Outer blankets along the short edges of a rover's solar panel need something to stick to, 70 mm outside the panel's edge and up to 98 mm off its back. Four of these supports go on each panel, so eight are made a year. Each is fixed to the flat back through bonded M5 inserts, 30 mm inside the edge and 206 mm apart, and takes two pieces of hook tape, 18 × 11 mm, near its outer rim. One of the four also carries a 110 g sun sensor that looks outward from the support's middle, 49 mm off the back; its two M4 × 12 screws stand 30 mm apart, in line with the panel's thickness, and suit a 5 mm wall. A careless hand may pull at the rim with 50 N.

An angle does both jobs: a web on the panel's back and a flange standing along its edge. I cut it from 5052-H32 sheet and bend it once, with a 7.5 mm inside radius. The flange's windows begin only 5.5 mm from the bend, where the die would not support the sheet, so they are milled after bending. The sun sensor's screws set the thickness at 5 mm.

The piece is 282 mm long. Past the panel's edge the web is cut away in the middle, so that only two tabs, 62 mm wide, reach over the panel, each with one M5 screw. A hand pulls at one point of the rim, at worst right above the 16 mm bar between the windows. If that bar took all 50 N, 50 × 80 N mm would give about 60 MPa at its foot, and 50 × 64 N mm about 67 MPa at the sensor's hole nearer the web, where 11.5 mm of width remain. 5052-H32 yields at about 190 MPa.

Two windows lighten the flange and leave 18 mm rails, wide enough for the 11 mm tape. Between them stays a 16 mm bar, and the sensor's two holes lie in it, one above the other. All four pieces get these holes, so there is one part to make and store.

The model, in CadQuery:

```python
"""Upper ladder: a support for the outer blankets.

z = 0 is the panel's back, x = 0 the flange's outer face, y = 0 the support's middle; the panel's edge lies at x = 70.
"""

import cadquery as cq

LADDER_T = 5
PANEL_HALF = 860
LADDER_Y, LADDER_W, LADDER_TAB, LADDER_RAIL = 930, 98, 62, 18
HIGH_LADDER = 282  # height
BOTH = (1, -1)
CLEARANCE = {3: 3.4, 4: 4.5, 5: 5.5, 6: 6.6, 8: 9, 10: 11}

half = HIGH_LADDER / 2
radius = 1.5 * LADDER_T
low, high = 8, 120
edge = LADDER_Y - PANEL_HALF

# An angle along the panel's edge: a web with a tab at each end, and a windowed flange.
ladder = (
    cq.Workplane("XZ")
    .polyline([(0, LADDER_W), (0, 0), (130, 0), (130, LADDER_T), (LADDER_T, LADDER_T), (LADDER_T, LADDER_W)])
    .close()
    .extrude(half, both=True)
    .edges(cq.selectors.NearestToPointSelector((0, 0, 0)))
    .fillet(radius + LADDER_T)
    .edges(cq.selectors.NearestToPointSelector((LADDER_T, 0, LADDER_T)))
    .fillet(radius)
)

between_tabs = (
    cq.Workplane("XY")
    .box(150 - edge, 2 * (half - LADDER_TAB), LADDER_T, centered=(False, True, False))
    .edges("|Z")
    .fillet(6)
    .translate((edge, 0, 0))
)

windows = (
    cq.Workplane("YZ")
    .pushPoints([(s * (low + high) / 2, LADDER_W / 2) for s in BOTH])
    .rect(high - low, LADDER_W - 2 * LADDER_RAIL)
    .extrude(LADDER_T)
    .edges("|X")
    .fillet(4)
)

# Clearance holes
ladder_screws = (
    cq.Workplane("XY")
    .pushPoints([(100, s * (half - 38)) for s in BOTH])
    .circle(CLEARANCE[5] / 2)
    .extrude(LADDER_T)
)
sun_screws = (
    cq.Workplane("YZ")
    .pushPoints([(0, LADDER_W / 2 + s * 15) for s in BOTH])
    .circle(CLEARANCE[4] / 2)
    .extrude(LADDER_T)
)

result = ladder.cut(between_tabs).cut(windows).cut(ladder_screws).cut(sun_screws)
```
